We need the soft skirt that spreads a pool cleaner's suction over the floor. Heights are from the floor, on the upright axis of the foot.

It turns freely on a 70 mm hub, in a groove from 11.2 to 14.5 mm high. To get there it is pushed up over a 74 mm lip. Above the groove is a 96 mm flange; below it sits a pad 82 mm across. Keep within 300 mm across.

All the water, 6,000 l/h, comes in under the rim with grit up to 3 mm. I estimate 3 kPa of suction under the skirt, and it must not close on the floor. It slides on vinyl liner, over folds and drains, in chlorine and sun, and bumps along walls. We make 30,000 a year.

The skirt has to stretch, slide and stay open, so it is injection moulded in TPU.

- **Hub:** the hole is 71.2 mm, 0.6 mm clear of the hub all round, and stretches 4% over the lip on a lead-in. The hub is 2.5 mm thick in a 3.3 mm groove, so it turns freely.
- **Rim:** at 250 mm across, 60 hollow pleats let water and grit through while the cone between them rests on the floor. The wall is 1.5 mm. The pleats' flanks slope at 25 degrees and lie in the line of draw, so no slides are needed. The rim is cut on a slant, so that the crests ride up over steps.
- **Disc:** 3 kPa on the disc between the 70 and 150 mm circles is about 41 N, enough to pull a soft disc down. Fifteen runners, 2 mm thick, end 1.5 mm above the floor. They land first and keep 8.3 mm open under the disc.

CAD program (CadQuery, mm):

```python
"""Skirt."""

import cadquery as cq
from math import atan2, cos, degrees, radians, sin, tan

DRAFT = 1
SKIRT_D = 250
SKIRT_PLAY, SKIRT_WALL = 0.6, 1.5
SKIRT_HUB_Z, SKIRT_HUB_H, SKIRT_HUB_D, SKIRT_HUB_RUN = 11.6, 2.5, 84, 5
DISC_D, DISC_Z, DISC_T = 150, 9.8, 2.5
DISC_STEP = 2
RIM_R, RIM_SLOPE = 116, 13
PLEATS = 60
PLEAT_R, PLEAT_FLANK, PLEAT_DEPTH = 2.3, 25, 11
PLEAT_KNEE, PLEAT_KNEE_Z, PLEAT_TIP_Z = 90, 12.7, 6.3
PLEAT_BEND_R, PLEAT_BEND = 15, 55
RUNNERS, RUNNER_FROM, RUNNER_TO, RUNNER_T = 15, 55, 87, 2
RUNNER_Z, RUNNER_RAKE = 1.5, 5
HUB_D = 70
LIP_LEAD = 1.2
FAR = 200


def slope(angle):
    return tan(radians(angle))


def turned(points, start=180, arc=360):
    """A closed outline of radii and heights, revolved round Z from the start angle."""
    outline = cq.Workplane("XZ").polyline(points).close()
    return outline.revolve(arc, (0, 0), (0, 1)).rotate((0, 0, 0), (0, 0, 1), start)


def rim_z(radius):
    """Height of the underside of the skirt's cone."""
    return (RIM_R - radius) * slope(RIM_SLOPE)


SKIRT_HOLE_R = HUB_D / 2 + SKIRT_PLAY
SKIRT_BLANK_R = SKIRT_D / 2 + 8
SKIRT_TOP = [
    (SKIRT_HOLE_R, SKIRT_HUB_Z + SKIRT_HUB_H - LIP_LEAD),  # lead-in for the foot's lip
    (SKIRT_HOLE_R + LIP_LEAD, SKIRT_HUB_Z + SKIRT_HUB_H),
    (SKIRT_HUB_D / 2, SKIRT_HUB_Z + SKIRT_HUB_H),
    (SKIRT_HUB_D / 2 + SKIRT_HUB_RUN, DISC_Z + DISC_T),
    (DISC_D / 2, DISC_Z + DISC_T),
    (DISC_D / 2 + DISC_STEP, rim_z(DISC_D / 2 + DISC_STEP) + SKIRT_WALL),
    (SKIRT_BLANK_R, rim_z(SKIRT_BLANK_R) + SKIRT_WALL),
]


def pleat(inset):
    """One pleat's ridge, smaller all round by the inset; it curls down into the cone at its inner end."""
    fall = atan2(PLEAT_KNEE_Z - PLEAT_TIP_Z, SKIRT_D / 2 - PLEAT_KNEE)
    knee = cq.Plane((PLEAT_KNEE, 0, PLEAT_KNEE_Z), (0, 1, 0), (cos(fall), 0, -sin(fall)))
    radius = PLEAT_R - inset
    x, y = radius * cos(radians(PLEAT_FLANK)), radius * sin(radians(PLEAT_FLANK)) - PLEAT_R
    foot = x + (PLEAT_DEPTH + y) * slope(PLEAT_FLANK)
    sink = SKIRT_WALL / 2 - inset
    section = (
        cq.Sketch()
        .arc((-x, y), (0, -inset), (x, y))
        .segment((foot, -PLEAT_DEPTH))
        .segment((-foot, -PLEAT_DEPTH))
        .close()
        .assemble()
    )
    ridge = cq.Workplane(knee).placeSketch(section).extrude(SKIRT_BLANK_R - PLEAT_KNEE - 2)
    curl = cq.Workplane(knee).placeSketch(section).revolve(PLEAT_BEND, (0, -PLEAT_BEND_R), (-1, -PLEAT_BEND_R))
    below = turned([
        (0, -PLEAT_DEPTH),
        (FAR / 1.4, -PLEAT_DEPTH),
        (FAR / 1.4, rim_z(FAR / 1.4) + sink),
        (DISC_D / 2, rim_z(DISC_D / 2) + sink),
        (0, rim_z(DISC_D / 2) + sink),
    ])
    return ridge.union(curl).cut(below)


def ring_of(sector, count):
    """A sector patterned round Z and knitted into one solid."""
    skin = [face for face in sector.faces().vals() if face.geomType() != "PLANE" or abs(face.normalAt().y) < 0.99]
    faces = [face.rotate((0, 0, 0), (0, 0, 1), 360 * k / count) for k in range(count) for face in skin]
    return cq.Workplane(obj=cq.Solid.makeSolid(cq.Shell.makeShell(faces)))


def runner():
    """A fin under the disc. Suction draws it down onto the floor, where it keeps the way to the foot open."""
    brim = DISC_D / 2 + DISC_STEP
    root = [
        (RUNNER_FROM, DISC_Z + DISC_T / 2),
        (DISC_D / 2, DISC_Z + DISC_T / 2),
        *[(r, rim_z(r) + SKIRT_WALL / 2) for r in (brim, RUNNER_TO)],
    ]
    fin = (
        cq.Workplane("XZ")
        .polyline([*root, (RUNNER_TO - RUNNER_RAKE, RUNNER_Z), (RUNNER_FROM + RUNNER_RAKE, RUNNER_Z)])
        .close()
        .extrude(RUNNER_T, both=True)
    )
    # the fin narrows downward by the draft
    top = DISC_Z + DISC_T
    low, high = (RUNNER_T / 2 + (z - DISC_Z) * slope(DRAFT) for z in (0, top))
    slab = (
        cq.Workplane("YZ")
        .polyline([(-low, 0), (low, 0), (high, top), (-high, top)])
        .close()
        .extrude(FAR, both=True)
    )
    return fin.intersect(slab)


def make_skirt():
    underside = [
        (SKIRT_BLANK_R, rim_z(SKIRT_BLANK_R)),
        (DISC_D / 2 + DISC_STEP / 2, rim_z(DISC_D / 2 + DISC_STEP / 2)),
        (DISC_D / 2 - DISC_STEP / 2, DISC_Z),
        (SKIRT_HUB_D / 2 + SKIRT_HUB_RUN, DISC_Z),
        (SKIRT_HUB_D / 2, SKIRT_HUB_Z),
        (SKIRT_HOLE_R, SKIRT_HUB_Z),
    ]
    ridge, hollow, one_runner = pleat(0), pleat(SKIRT_WALL), runner()
    pitch, edge = 360 / PLEATS, RIM_R + 1
    # the rim is cut on a slant, so that the crests ride up over steps and drains
    trim = turned([(0, 0), (edge, 0), (edge + 3 * (SKIRT_D / 2 - edge), 3 * PLEAT_TIP_Z), (0, 3 * PLEAT_TIP_Z)])
    sector = turned(SKIRT_TOP + underside, -pitch / 2, pitch).union(ridge).cut(hollow).intersect(trim)
    runners = cq.Workplane("XY").newObject([
        one_runner.val().rotate((0, 0, 0), (0, 0, 1), pitch / 2 + 360 * k / RUNNERS) for k in range(RUNNERS)
    ])
    return ring_of(sector, PLEATS).union(runners)


result = make_skirt()
```
